In a hand bolt cutter this lever joins a tubular handle to a jaw, and carries the bolt on which both handles turn. Its datum is that centre bolt, with x toward the grips and y outward to this handle. On the bolt, an 11.95 mm journal, turns the other lever's tongue, 13 mm thick with a 12 mm eye radius. A 13 mm jaw tail with an 11.5 mm eye radius is pinned at x -10, y 34 by a bolt stepped 13.95, 12.45 and 10.95 mm, its middle step 0.5 mm off centre to set the gap between the jaws' edges, whose 17 mm hexagon head has to lock every 30 degrees. The handle's 20.6 mm bore begins at x 66, y 35 and leans out 6 degrees. A stop at x 34.5 meets the other lever on the centre plane and holds a cushion with a 10.5 mm head and a 6.3 mm stem. Loads are 19 kN from the jaw and 870 N from the hand at x 630. We need 20,000 a year, up to 30 mm thick.

Two 13 mm parts have to enter this lever at points 35 mm apart, the jaw tail from the head and the tongue from the other handle's side. I let one straight slot take both. It is 13.3 mm wide, its floor runs 13 mm behind the line of the two bolts, and that clears both eyes. One cut does the work, and the two cheeks of 6.35 mm put both bolts in double shear.

The blank is drop forged 42CrMo4, 26 mm thick at the bosses, with an 8 mm web and a ribbed beam leading to the shank. The shank is turned to 20.4 mm over 80 mm. The hand bends its root with 490 Nm, about 600 MPa, so the lever is hardened and tempered. Forged flats and grooves on the shank give the tube something to be swaged into.

The stepped bolt's head drops 2.5 mm into a seat of two overlaid hexagons. The stop is a round lug, drilled wide for the cushion's head and narrow for its stem.

The part in CadQuery (millimetres):

```python
"""Fork lever. One slot takes the jaw's tail and the other lever's tongue.
The forging is drawn on the side +y and then turned over, so the finished lever lies on the side -y:
the brief's y 34 is y -34 here."""

import math
import cadquery as cq

TAIL = (-10, 34)                                # tail bolt, from the centre bolt
LEAD_IN = 0.5
DRAFT, CORNER, ROOT, STOCK = 5, 1.5, 2.5, 1
JAW_T = 13
LEVER_T, WEB_T, BEAM_R, SLOT_W = 26, 8, 7, JAW_T + 0.3
BOSS_R = 13.5
CHEEK_R = 13
BEAM = [(2, 22.5, 0), (68, 22, 0), (65.3, 48, 0), (2, 45, 0)]
WEB = [(-10, 3, 0), (11, 2.5, 0), (20, 8, 5), (33, 3, 0), (38, 3, 0), (45, 20, 14), (63, 24, 0), (62, 40, 0), (-15, 40, 0)]
FORK_BOSS = [(0, 0, CHEEK_R), (14, 6.5, 4), (-2.5, 38, 9), (*TAIL, BOSS_R), (-28, 10, -15)]
FORK_POCKET = [(0, 0, 0), (60, 0, 0), (60, 21, 0), (59, 37, 5), (0, 35.5, 0)]
SLOT_REACH = 13                                 # of the slot's floor, behind the bolts
SLOT_CUTTER_R = 40
LUG_X, LUG_D, LUG_L = 34.5, 14.5, 18
STOP_ANGLE = 1.5                                # each handle squeezes its pad so far before the lugs meet
SOCKETS = [(11.5, 3.5), (6, 12)]                # diameter and depth, drilled in the lug for the pad's head and stem
POINT = 0.6                                     # slope of a 118 degree drill point
SEAT_AF, SEAT_DEPTH, SEAT_R = 17.3, 2.5, 1.5    # twelve notches lock the eccentric's head
SHANK_D, SHANK_L, SHANK_ROOT = 20.4, 80, 2      # turned, with two forged flats, inside the tube
SHANK_R = 5                                     # its corners as forged
CENTRE_BORE = 12
TAIL_BORES = (14, 12.5, 11)
TUBE_WALL = 2.2
SEAM, SPLAY = (66, 35), 6                       # where it meets its lever, and its lean
SWAGE_H = 21.5
DENT_X, DENT_L, DENT_R, DENT_DEPTH = 28, 24, 4.5, 1.5


def over(part):
    return part.rotate((0, 0, 0), (1, 0, 0), 180)


def on_tube(part):
    return part.rotate((0, 0, 0), (0, 0, 1), SPLAY).translate((*SEAM, 0))


def outline(corners):
    shape = cq.Sketch().polygon([c[:2] for c in corners + corners[:1]])
    for x, y, r in corners:
        if r:
            shape = shape.reset().vertices(cq.selectors.NearestToPointSelector((x, y, 0))).fillet(r)
    return cq.Workplane().placeSketch(shape.reset())


def belt(circles):
    """The outline round circles, anticlockwise; a negative radius is a hollow."""
    runs = []
    for (ax, ay, ra), (bx, by, rb) in zip(circles, circles[1:] + circles[:1]):
        span = math.hypot(bx - ax, by - ay)
        out = math.atan2(by - ay, bx - ax) + math.asin((ra - rb) / span) - math.pi / 2
        x, y = math.cos(out), math.sin(out)
        runs.append(((ax + x * ra, ay + y * ra), (bx + x * rb, by + y * rb)))
    shape = cq.Workplane().moveTo(*runs[0][0])
    for (_, end), (onward, _) in zip(runs, runs[1:] + runs[:1]):
        shape = shape.lineTo(*end).tangentArcPoint(onward, relative=False)
    return shape.close()


def raised(plan, height, corner=CORNER, draft=DRAFT):
    """What one die forms over a plan: drafted walls and a rounded top edge."""
    return plan.extrude(height, taper=draft).faces(">Z").edges().fillet(corner)


def sunk(plan, top, floor, corner, draft):
    """A drafted recess with a rounded floor, under a plan at the height top."""
    return raised(plan, top - floor, corner, draft).mirror("XY").translate((0, 0, top))


def touches(tool, edge):
    middle = cq.Vertex.makeVertex(*edge.positionAt(0.5).toTuple())
    return tool.val().distance(middle) < 0.001


def level(edge, height):
    return abs(edge.positionAt(0.5).z - height) < 0.01


def dent(radius):
    """The punch that dents a tube into its shank, with this nose radius."""
    end, slant = DENT_L / 2, radius * math.sqrt(0.5)
    return (
        cq.Workplane()
        .moveTo(-end - radius, 0)
        .threePointArc((-end - slant, slant), (-end, radius))
        .lineTo(end, radius)
        .threePointArc((end + slant, slant), (end + radius, 0))
        .close()
        .revolve(360, (0, 0), (1, 0))
        .translate((DENT_X, 0, SWAGE_H / 2 + DENT_R - DENT_DEPTH))
    )


def lever_forging(boss_plan, pocket_plan):
    """A lever on the side +y: boss, ribbed web, stop lug and shank."""
    boss = raised(belt(boss_plan), LEVER_T / 2)
    pocket = sunk(outline(pocket_plan), SWAGE_H / 2, WEB_T / 2, ROOT, 20)

    beam = (
        outline(BEAM)
        .extrude(SWAGE_H / 2, taper=DRAFT)
        .faces(">Z").edges("<Y or >Y").fillet(BEAM_R)
        .cut(pocket)
    )
    beam = beam.edges().filter(lambda e: level(e, SWAGE_H / 2) and touches(pocket, e)).fillet(1)

    lug = outline(
        [(0, -1.5 * STOCK, 0), (LUG_D / 2, -STOCK / 2, 0), (LUG_D / 2, LUG_L - 1, 4), (0, LUG_L, 0)]
    ).revolve(360, (0, 0), (0, 1))

    y, z = SHANK_D / 2 + STOCK, SWAGE_H / 2 - TUBE_WALL
    shank = (
        outline([(-ROOT, -y, 0), (SHANK_L, -y, SHANK_R + 1), (SHANK_L, y, SHANK_R + 1), (-ROOT, y, 0)])
        .extrude(z, taper=DRAFT)
        .faces(">Z").edges("not <X").fillet(SHANK_R)
        .cut(dent(DENT_R + TUBE_WALL))
    )
    shank = on_tube(shank)

    lever = boss.union(raised(outline(WEB), WEB_T / 2))
    lever = lever.edges().filter(lambda e: level(e, WEB_T / 2) and touches(boss, e)).fillet(ROOT)
    lever = lever.union(beam).union(shank)
    # the seam between beam and shank
    lever = (
        lever.edges()
        .filter(lambda e: e.positionAt(0.5).z > 0.1 and touches(shank, e) and touches(beam, e))
        .fillet(CORNER)
    )
    return lever.mirror("XY", union=True).union(lug.translate((LUG_X, 0, 0)))


def fork_forging():
    return over(lever_forging(FORK_BOSS, FORK_POCKET))


def stop_cuts():
    """The face of the stop lug, with y toward the other lug, and its pad socket."""
    cuts = cq.Workplane("XZ").circle(LUG_D / 2 + STOCK).extrude(-3 * STOCK)
    for diameter, depth in SOCKETS:
        r = diameter / 2
        drill = (
            cq.Workplane()
            .polyline([(0, 0), (r, 0), (r, -depth), (0, -depth - POINT * r)])
            .close()
            .revolve(360, (0, 0), (0, 1))
        )
        cuts = cuts.union(drill)
    return cuts.translate((LUG_X, 0, 0)).rotate((0, 0, 0), (0, 0, 1), -STOP_ANGLE)


def lever_cuts():
    """What is machined besides the slot: notched seat, centre bore, stepped tail bore, stop face, pad socket and shank."""
    x, y, z = seat_floor = (TAIL[0], -TAIL[1], LEVER_T / 2 - SEAT_DEPTH)
    seat = (
        cq.Workplane(origin=seat_floor)
        .polygon(6, SEAT_AF / math.cos(math.radians(30)))
        .extrude(2 * SEAT_DEPTH)
        .edges("|Z").fillet(SEAT_R)
    )
    seat = seat.union(seat.rotate(seat_floor, (x, y, z + 1), 30))

    centre_bore = cq.Workplane().circle(CENTRE_BORE / 2).extrude(LEVER_T, both=True)

    lead_in = cq.Solid.makeCone(
        TAIL_BORES[0] / 2 + LEAD_IN, TAIL_BORES[0] / 2, LEAD_IN, cq.Vector(*seat_floor), cq.Vector(0, 0, -1)
    )
    tail_bore = (
        cq.Workplane(origin=seat_floor).circle(TAIL_BORES[0] / 2).extrude(-LEVER_T / 2)
        .union(cq.Workplane(origin=seat_floor).circle(TAIL_BORES[2] / 2).extrude(-LEVER_T))
        .union(cq.Workplane(obj=lead_in))
    )

    turning = outline(
        [(0, SHANK_D / 2, SHANK_ROOT), (2 * SHANK_L, SHANK_D / 2, 0), (2 * SHANK_L, SHANK_D, 0), (0, SHANK_D, 0)]
    ).revolve(360, (0, 0), (1, 0))

    return seat.union(tail_bore).union(centre_bore).union(stop_cuts()).union(over(on_tube(turning)))


fork_slot = (
    cq.Workplane(cq.Plane((0, 0, 0), (-TAIL[0], TAIL[1], 0), (0, 0, 1)))
    .center(0, -SLOT_REACH)
    .box(4 * TAIL[1], SLOT_CUTTER_R, SLOT_W, centered=(True, False, True))
)

result = fork_forging().cut(fork_slot).cut(lever_cuts())
```
